- A 10-inch (254 mm) propeller for a quadcopter, turning clockwise seen from above.
- It must lift 40 N at 14,200 rpm, taking no more than 0.67 N m.
- It sits on a flat, grooved metal seat 18 mm across, on an M5 shaft that stands 20 mm above the seat.
- A flange nut, 11.8 mm across the flange and 7.1 mm high, presses it down with 1,200 N.
- The motor's rim below has a radius of 22.8 mm and lies 3.2 mm under the seat.
- The next rotor's axis is 265 mm away, with a disc of the same size.
- Outdoor use; users replace it often, so it has to be cheap.
- 6,000 a year.

A cheap, twisted shape in thousands means injection moulding. Glass-filled PA6 gives the blades their stiffness.

Three blades share the thrust, 13 N each. Pitch is 127 mm, so at full speed the blade advances 0.127 x 237 = 30 m/s. Seen from above, the blade is widest, 26 mm, at 43 mm radius and narrows to under 8 mm at the tip. Thickness falls from 4.4 mm in the hub to 0.9 mm, because the pull falls outward. A blade of about 4.4 g centred near 52 mm pulls with 0.0044 x 0.052 x 1,487² = 506 N, roughly 12 MPa at the root. Bending under thrust comes on top and needs a test.

The hub is 19 mm across and 10 mm high. Under the flange it sees 1,200 / 89 = 13.5 MPa. Three curved cores from below, 7.5 mm deep, keep its walls near 2.3 mm and leave a rib behind each root. The trailing edge is 0.4 mm, hub and cores have 1 degree of draft, and the roots are filleted. Only the lower mould half reaches the hub's wall under the blades. The hub's own draft would widen that wall downward by up to 0.1 mm, and it would catch in the steel, so below each blade the wall leans 1 degree the other way, narrowing toward the seat. It stands up to 0.26 mm proud of the wall between the blades, and its ends lean so that the mould halves can shut there. It also covers the foot of the fillet under each blade, which leaves a blunt corner there; the bending test must cover that too.

The part in CadQuery (millimetres):

```python
"""Propeller CW."""

from math import cos, hypot, pi, radians, sin, tan
import cadquery as cq

PROP_R, PROP_PITCH, BLADES, PROP_HUB_D, PROP_HUB_H, PROP_BORE = 127, 127, 3, 19, 10, 5.1
TIP_R, ROOT_FILLET = 4, 0.6
BLADE_TAIL, BLADE_CAMBER, BLADE_Z, ROOT_Z = 0.4, 0.04, 6.5, 4.7
ROOT_ANGLES = {7: 22, 19: 30}  # the blade has its full pitch from the next radius out
CORING_R, CORING_W, CORING_ARC, CORING_DEPTH = 6.1, 2.4, 62, 7.5  # between the blades, so that a rib stands behind each root
BLADE = [(7, 6.1, -6.1, 4.4), (19, 11.6, -11.8, 2.5), (31, 12.8, -12.8, 1.9), (43, 13.2, -12.8, 1.7), (55, 13.1, -12.5, 1.5), (67, 12.6, -11.8, 1.4),
         (79, 11.8, -10.7, 1.3), (91, 10.7, -9.3, 1.2), (103, 9.1, -7.4, 1.1), (115, 7, -5.2, 1), (PROP_R, 4.6, -3, 0.9)]  # radius, leading edge, trailing edge, thickness
DRAFT = 1


def blade_line(row, hand, side):
    """Points across a blade from its round nose to its thin tail: its back (side 1) or its face (-1)."""
    r, lead, trail, thick = row
    chord = lead - trail
    slope = tan(radians(ROOT_ANGLES[r])) if r in ROOT_ANGLES else PROP_PITCH / (2 * pi * r)
    middle = ROOT_Z if r < PROP_HUB_D / 2 else BLADE_Z
    points = []
    for u in (k / 6 for k in range(7)):
        s = u * u
        mean = middle + chord * (slope * (0.5 - s) + 4 * BLADE_CAMBER * s * (1 - s))
        deep = hypot(1, slope) * (2.6 * (thick - 0.6 * BLADE_TAIL) * u * (1 - s) + BLADE_TAIL * u)
        points.append((hand * (lead - s * chord), mean + side * deep / 2))
    return points


def propeller_blade(hand):
    sections = []
    for row in BLADE:
        aerofoil = blade_line(row, hand, 1)[:0:-1] + blade_line(row, hand, -1)
        section = cq.Workplane("YZ", origin=(row[0], 0, 0)).spline(aerofoil, parameters=list(range(len(aerofoil)))).close()
        sections.append(section.val())
    blade = cq.Workplane(obj=cq.Solid.makeLoft(sections))
    corner = cq.Workplane("XY", origin=(PROP_R - TIP_R + 0.3, hand * (BLADE[-1][1] - TIP_R + 1.2), 0))
    tip = (
        corner.moveTo(TIP_R, hand * TIP_R).rect(2 * TIP_R, 2 * TIP_R).extrude(PROP_HUB_H)
        .cut(corner.circle(TIP_R).extrude(PROP_HUB_H, combine=False))
    )
    return blade.cut(tip)  # rounds the leading edge into the tip


hand = -1

blade = propeller_blade(hand)
half, rise = BLADE[0][1] + ROOT_FILLET, tan(radians(ROOT_ANGLES[BLADE[0][0]]))
# the hub's wall under a blade narrows downward, for the lower mould half; its top hides in the blade
wall = (
    cq.Workplane("YZ", origin=(PROP_HUB_D / 2, 0, 0))
    .polyline([(hand * y, z) for y, z in ((-half - 1, 0), (-half, ROOT_Z - half * rise), (half, ROOT_Z + half * rise), (half + 1, 0))])
    .close()
    .extrude(PROP_HUB_D / 4, both=True)
    .intersect(cq.Workplane(obj=cq.Solid.makeCone(PROP_HUB_D / 2, PROP_HUB_D / 2 + PROP_HUB_H * tan(radians(DRAFT)), PROP_HUB_H)))
)

propeller = cq.Workplane("XY").circle(PROP_HUB_D / 2).extrude(PROP_HUB_H, taper=DRAFT)
for k in range(BLADES):
    propeller = propeller.union(blade.rotate((0, 0, 0), (0, 0, 1), k * 360 / BLADES))
propeller = (
    propeller.edges("%BSPLINE")
    .filter(lambda edge: hypot(edge.positionAt(0.5).x, edge.positionAt(0.5).y) < PROP_HUB_D / 2)
    .fillet(ROOT_FILLET)
)
for k in range(BLADES):
    propeller = propeller.union(wall.rotate((0, 0, 0), (0, 0, 1), k * 360 / BLADES))
propeller = propeller.cut(cq.Workplane("XY").circle(PROP_BORE / 2).extrude(PROP_HUB_H))

inner, outer = CORING_R - CORING_W / 2, CORING_R + CORING_W / 2
c, s = cos(radians(CORING_ARC / 2)), sin(radians(CORING_ARC / 2))
coring = (
    cq.Workplane("XY")
    .moveTo(outer * c, -outer * s)
    .threePointArc((outer, 0), (outer * c, outer * s))
    .tangentArcPoint((inner * c, inner * s), relative=False)
    .threePointArc((inner, 0), (inner * c, -inner * s))
    .tangentArcPoint((outer * c, -outer * s), relative=False)
    .close()
    .extrude(CORING_DEPTH, taper=DRAFT)
)
for k in range(BLADES):
    propeller = propeller.cut(coring.rotate((0, 0, 0), (0, 0, 1), (k + 0.5) * 360 / BLADES))

result = propeller
```
